The upper ladder of a yard vehicle has a safety cage, and seven upright bars close it between the hoops.

- Three hoops of flat steel, each 50 mm high, with their middles at 2,000, 3,400 and 4,800 mm up the ladder.
- The bars are welded to the outside of all three hoops, on the straight sides and round the half-circle at the back.
- Each bar should cover the full height of the top and bottom hoops.
- Load: about 100 N on one bar midway between hoops, from a climber who leans back on several.
- No sharp or loose ends inside the cage.
- Outdoors near the sea, hot-dipped as one assembly.
- Needed: 210 a year.

The hoops set the length: 2,800 mm between the outer middles plus half a hoop at each end makes 2,850. The section is mine to choose, and 40 × 6 mm flat bar in S235 is enough.

100 N in the middle of a 1,400 mm span gives at most 35 Nm. Lying flat against the hoops, the bar has 240 mm³, so it sees 146 MPa against a yield of 235. A heavy fall can bend a bar for good. I accept that, because a stiffer one would add weight high on the ladder.

The bar is sawn to length and has no holes. Its flat side gives a 40 mm weld line on each hoop and a broad face toward the climber's back. Each one weighs 5.4 kg.

The part in OpenSCAD (millimetres):

```openscad
// Cage bar. Its lower end, at z = 0, stands 1,975 mm up the ladder.

$fn = 96;

CAGE_AT = [2000, 3400, 4800];
CAGE_BAR = [40, 6];

// Flat or square bar from z = 0.
module flat_stock(w, h, length) {
    translate([-w / 2, -h / 2, 0])
        cube([w, h, length]);
}

module cage_bar() {
    flat_stock(CAGE_BAR[0], CAGE_BAR[1], CAGE_AT[2] - CAGE_AT[0] + 50);
}

cage_bar();
```
